Each of a robot's two rubber tracks is driven through one of these shafts, 40 a year in all. Distances are from the hull side's inner face, positive outward. Two 6204 bearings (20 × 47 × 14) sit at −37 to −23 and −2 to 12, with a spacer between their inner rings. The gearbox has a hollow output with a 20 mm bore, from −111 to −37, and the sprocket's 20 mm bore runs from 37 to 95. Both have keyways for 6 × 6 × 40 keys.

The peak torque is 45 N m. The track pulls sideways with up to 1,900 N at 58 mm. Gearbox and sprocket must come off in service, and each is held by a countersunk M8 screw and a washer. Wet floors and humid air are normal.

The worst section is at the outer bearing. The track's pull acts 53 mm from its middle, so the bending moment is 1,900 × 53 = 101 N m. On a 20 mm shaft that gives 128 MPa, and 137 MPa together with the torque. Stainless 303 yields at about 240 MPa, doesn't rust here and turns well.

A 27 mm collar between 12 and 37 mm is the only shoulder. The outer bearing rests on one side of it and the sprocket on the other. The inner end screw pulls gearbox sleeve, bearings and spacer together against it.

The bearing seat is 20.012 mm, a light press. Both outer lengths are 19.96 mm, so gearbox and sprocket slide off. Each end stops 0.5 mm inside its hub, so the washer clamps the hub and not the shaft. Two keyseats 3.5 mm deep are milled in line, and both ends are tapped M8.

CAD program (FreeCAD, mm):

```python
"""Drive shaft."""

import FreeCAD as App
import Part
from FreeCAD import Vector

G11 = 3.04
PITCH = {3: 0.5, 4: 0.7, 5: 0.8, 6: 1.0, 8: 1.25, 10: 1.5}
PILOT_PLAY = 0.04
LEAD_IN = 0.5
DRIVE_GRIP = 0.012
WHEEL_Y = 214
SPROCKET_WIDE = 78
SPROCKET_RECESS = 20
DRIVE_BEARING, DRIVE_BEARING_Z = (20, 47, 14), (-37, -2)  # 6204
DRIVE_LONG = 40
DRIVE_NOSE = 12
GEARBOX, KEY, KEY_Z, KEY_SEAT = (80, 70), (6, 40), (-75, 66), 3.5  # keys to DIN 6885
HULL_Y = 200
HULL_IN = HULL_Y - G11
UP = Vector(0, 0, 1)
DOWN = Vector(0, 0, -1)


def turned(*points):
    """Revolves (diameter, z) corners about z; a third number chamfers that corner."""
    flat, section = [Vector(p[0] / 2, 0, p[1]) for p in points], []
    for k, point in enumerate(points):
        if len(point) > 2:
            for n in (k - 1, (k + 1) % len(flat)):
                section.append(flat[k] + (flat[n] - flat[k]).normalize() * point[2])
        else:
            section.append(flat[k])
    face = Part.Face(Part.makePolygon(section + section[:1]))
    return face.revolve(Vector(0, 0, 0), UP, 360)


def keyway(x, z):
    r, straight = KEY[0] / 2, (KEY[1] - KEY[0]) / 2
    a, b = Vector(x, -r, z - straight), Vector(x, r, z - straight)
    c, d = Vector(x, r, z + straight), Vector(x, -r, z + straight)
    wire = Part.Wire([
        Part.Arc(a, Vector(x, 0, z - KEY[1] / 2), b).toShape(),
        Part.LineSegment(b, c).toShape(),
        Part.Arc(c, Vector(x, 0, z + KEY[1] / 2), d).toShape(),
        Part.LineSegment(d, a).toShape(),
    ])
    return Part.Face(wire).extrude(Vector(KEY[0], 0, 0))


def drilled(shape, point, way, d, depth):
    return shape.cut(Part.makeCylinder(d / 2, depth, point, way))


def tapped(shape, point, way, d, depth):
    """Blind threads, with the tap drill two pitches deeper."""
    shape = drilled(shape, point, way, d, depth)
    return drilled(shape, point, way, round(d - PITCH[d] + 0.01, 1), depth + 2 * PITCH[d])


SPROCKET_SEAT = WHEEL_Y + SPROCKET_RECESS - HULL_IN
SHAFT_ENDS = (-DRIVE_LONG - GEARBOX[1] - 1, WHEEL_Y + SPROCKET_WIDE - HULL_IN)

d, low, high = DRIVE_BEARING[0], SHAFT_ENDS[0] + 0.5, SHAFT_ENDS[1] - 0.5
slip, seat = d - PILOT_PLAY, d + DRIVE_GRIP
part = turned((0, low), (slip, low, LEAD_IN), (slip, DRIVE_BEARING_Z[0] - 1), (seat, DRIVE_BEARING_Z[0]), (seat, DRIVE_NOSE), (27, DRIVE_NOSE, LEAD_IN),
              (27, SPROCKET_SEAT, LEAD_IN), (slip, SPROCKET_SEAT), (slip, high, LEAD_IN), (0, high))
for z in KEY_Z:
    part = part.cut(keyway(d / 2 - KEY_SEAT, z))
part = tapped(part, Vector(0, 0, low), UP, 8, 16)
part = tapped(part, Vector(0, 0, high), DOWN, 8, 16)

result = part
Part.show(result)
```
